In a vacuum oven's service bay, one line leads from the hand valve at the front to the pump's port at the rear. The datum is this line's end in the valve's connector, in mm.

- That end points to the front. The other end lies 516.5 to the rear, 160 up and 4 toward the bay's outer side, and points to the rear.
- Both connectors are twin-ferrule types for a tube of 10 outside diameter. They need 25 of straight tube at each end.
- Another 10 mm tube rises 453.5 behind the datum, from below up to a height of 76, in nearly the same upright plane. Keep at least 15 from it.
- Valve and port have a bore of 8, which the line must not narrow.
- Outside pressure is 1 bar. Water and alcohol vapour pass through and may condense in the lower length.
- 600 ovens a year, with one line each.

Both ends lie along the same direction, so two right-angle bends and one riser join them. All three lengths lie in one plane, tilted by 1.4° to take up the 4 mm sideways.

The riser stands 418.5 mm behind the valve's end. It is 35 mm in front of the other tube's riser, which leaves 25 mm between their surfaces. After the bends, 398 mm of straight tube remain at the valve and 78 mm at the port, far more than the ferrules need.

The tube is 10 × 1 mm, which keeps the 8 mm bore of valve and port. Under 1 bar its wall bears only 0.1 × 10 / (2 × 1) = 0.5 MPa. The bends have a radius of 20 mm on the centre line. Seamless 316L resists the condensate, and annealed it bends well and lets the ferrules grip. It is passivated after bending.

CAD program (OpenSCAD, mm):

```openscad
// Vacuum tube.

$fn = 96;
eps = 0.01;

DEPTH = 625;
PORT_X = 755;
PORT_ZS = [637, 553];  // vacuum, vent
PANEL_X = 751;
FASCIA_T = 0.5;
FASCIA_Y = DEPTH + FASCIA_T;
VALVE_ZS = [477, 396];  // vacuum, vent
PORT_IN = 15;
TUBE_D = 10;
TUBE_WALL = 1;
TUBE_BEND = 20;
TUBE_STOP = 7;
VALVE_L = 80;
RISER_YS = [120, 85];
VACUUM_RUN = [
    [PANEL_X, FASCIA_Y - VALVE_L - TUBE_STOP, VALVE_ZS[0]],
    [PANEL_X, RISER_YS[0], VALVE_ZS[0]],
    [PORT_X, RISER_YS[0], PORT_ZS[0]],
    [PORT_X, PORT_IN + TUBE_STOP, PORT_ZS[0]]
];
run = VACUUM_RUN;
d = TUBE_D;

points = [for (p = run) p - run[0]];
riser = points[2] - points[1];
rise = norm(riser);
lean = atan2(riser[0], riser[2]);  // the riser leans towards the port

// Centre line in the YZ plane as [y, z, slope], lengthened by extra at both ends
function centre_line(extra) = let (n = $fn / 4, y = points[1][1]) concat(
    [[extra, 0, 0]],
    [for (i = [0 : n]) let (a = 90 * i / n)
        [y + TUBE_BEND * (1 - sin(a)), TUBE_BEND * (1 - cos(a)), a]],
    [for (i = [0 : n]) let (a = 90 - 90 * i / n)
        [y - TUBE_BEND * (1 - sin(a)), rise - TUBE_BEND * (1 - cos(a)), a]],
    [[points[3][1] - extra, rise, 0]]
);

// Solid round bar along the centre line
module bar(r, extra = 0) {
    line = centre_line(extra);
    n = $fn;
    last = len(line) - 1;
    polyhedron(
        points = [for (s = line, i = [0 : n - 1])
            let (t = 360 * i / n, u = r * sin(t))
            [r * cos(t), s[0] + u * sin(s[2]), s[1] + u * cos(s[2])]],
        faces = concat(
            [[for (i = [0 : n - 1]) i]],
            [for (k = [0 : last - 1], i = [0 : n - 1]) let (j = (i + 1) % n)
                [k * n + i, (k + 1) * n + i, (k + 1) * n + j, k * n + j]],
            [[for (i = [n - 1 : -1 : 0]) last * n + i]]
        ),
        convexity = 4
    );
}

module pipe() {
    rotate([0, lean, 0])
        difference() {
            bar(d / 2);
            bar(d / 2 - TUBE_WALL, eps);
        }
}

pipe();
```
